- Shuts the oil-filled gear room on the side of a robot's wrist. Dust-tight and watertight to IP67.
- Datum: the housing's machined face and the axis of its 88 mm bore.
- Threads: eight M3 on a 97 mm circle, at the corners of an octagon.
- The front half of the face is half an octagon, about 99 mm across flats. The cover may not overhang it.
- Inside, a gear 84 mm across turns 4 mm below the face. At its centre a washer 24 mm across rises to 2.5 mm below the face, and a screw head 10.5 mm across stands 0.8 mm above it. The shim that sets the gear moves all three by up to 0.2 mm either way.
- Filling pressure: 1 bar at most.
- It is opened to set the gears.
- Yearly need: 3,000.

The gear leaves just 4 mm of depth, so the spigot is 3.5 mm long and runs 0.5 mm clear, or 0.3 mm with the thickest shim. Its groove, 2 mm wide and 85.7 mm across, holds a 1.5 mm O-ring in the bore and squeezes it by about a quarter. Sealing in the bore leaves the face free for screws.

A recess 28 mm across and 5 mm deep passes the washer and the screw head. It clears the head by 0.7 mm, or 0.5 mm with the thickest shim, and leaves a 2 mm wall; elsewhere, but for two slots at its edge, the flange is 3.5 mm thick.

The cover is turned from aluminium 6061 to 105 mm. Eight flats are then milled to 98 mm, so it stays within the housing's octagon while the corners keep metal round the screws. At 1 bar the oil pushes with 0.1 × π/4 × 88² = 608 N, or 76 N on each M3. Tumbling rounds the edges, and anodising protects it from splashes.

With a plain flange, nothing would help to lift the cover out: the O-ring holds it in the bore, and the flange would lie shut on the face all round. So the flange has two slots for a screwdriver in its underside, 10 mm wide, 1.5 mm high and 3 mm deep, in the middle of the two flats at right angles to the front one. They leave 2 mm of the flange above them. They lie outside the O-ring, so they don't leak.

CAD program (FreeCAD, mm):

```python
"""Wrist cover. Z is the axis of the housing's bore and points out of the housing, whose face lies at z = 95."""

import math
import FreeCAD as App
import Part
from FreeCAD import Vector

LEAD_IN = 0.3
PLAY = 0.04
CLEARANCE = 3.4
Z = Vector(0, 0, 1)


def circle_of(count, d, start=0, z=0):
    angles = [math.radians(start + 360 * k / count) for k in range(count)]
    return [Vector(d / 2 * math.cos(a), d / 2 * math.sin(a), z) for a in angles]


WRIST_ROOM = 88
HOUSING_FACE = 95
WRIST_COVER_FLATS = 98
WRIST_COVER_GRIP = 3.5
WRIST_COVER_BOLTS = circle_of(8, 97, 22.5, HOUSING_FACE)

# Edges get a lead-in, grooves stay sharp
bottom = HOUSING_FACE - 3.5
top = HOUSING_FACE + WRIST_COVER_GRIP
spigot = (WRIST_ROOM - PLAY) / 2
groove = 85.7 / 2
rim = 105 / 2
WRIST_COVER_PROFILE = [
    (0, bottom),
    (spigot - LEAD_IN, bottom),
    (spigot, bottom + LEAD_IN),
    (spigot, HOUSING_FACE - 2.5),
    (groove, HOUSING_FACE - 2.5),
    (groove, HOUSING_FACE - 0.5),
    (spigot, HOUSING_FACE - 0.5),
    (spigot, HOUSING_FACE),
    (rim - LEAD_IN, HOUSING_FACE),
    (rim, HOUSING_FACE + LEAD_IN),
    (rim, top - LEAD_IN),
    (rim - LEAD_IN, top),
    (0, top),
    (0, bottom),
]
profile = Part.Face(Part.makePolygon([Vector(r, 0, z) for r, z in WRIST_COVER_PROFILE]))
cover = profile.revolve(Vector(0, 0, 0), Z, 360)

# Eight flats around the rim
corners = circle_of(8, WRIST_COVER_FLATS / math.cos(math.radians(22.5)), 22.5, HOUSING_FACE - 5)
octagon = Part.Face(Part.makePolygon(corners + corners[:1]))
cover = cover.common(octagon.extrude(Vector(0, 0, 10)))

pocket = Part.makeCylinder(28 / 2, 5, Vector(0, 0, HOUSING_FACE + 1.5 - 5))
holes = [Part.makeCylinder(CLEARANCE / 2, WRIST_COVER_GRIP + 0.5, p) for p in WRIST_COVER_BOLTS]

# Two slots for a screwdriver, at the housing's sides; X points to its front
slot = Part.makeBox(10, 12, 5, Vector(-5, WRIST_COVER_FLATS / 2 - 3, HOUSING_FACE + 1.5 - 5))
upright = [e for e in slot.Edges if e.BoundBox.ZLength > 4]
slot = slot.makeFillet(2, upright)
slots = [slot, slot.rotated(Vector(0, 0, 0), Z, 180)]

result = cover.cut([pocket] + holes + slots).removeSplitter()
Part.show(result)
```
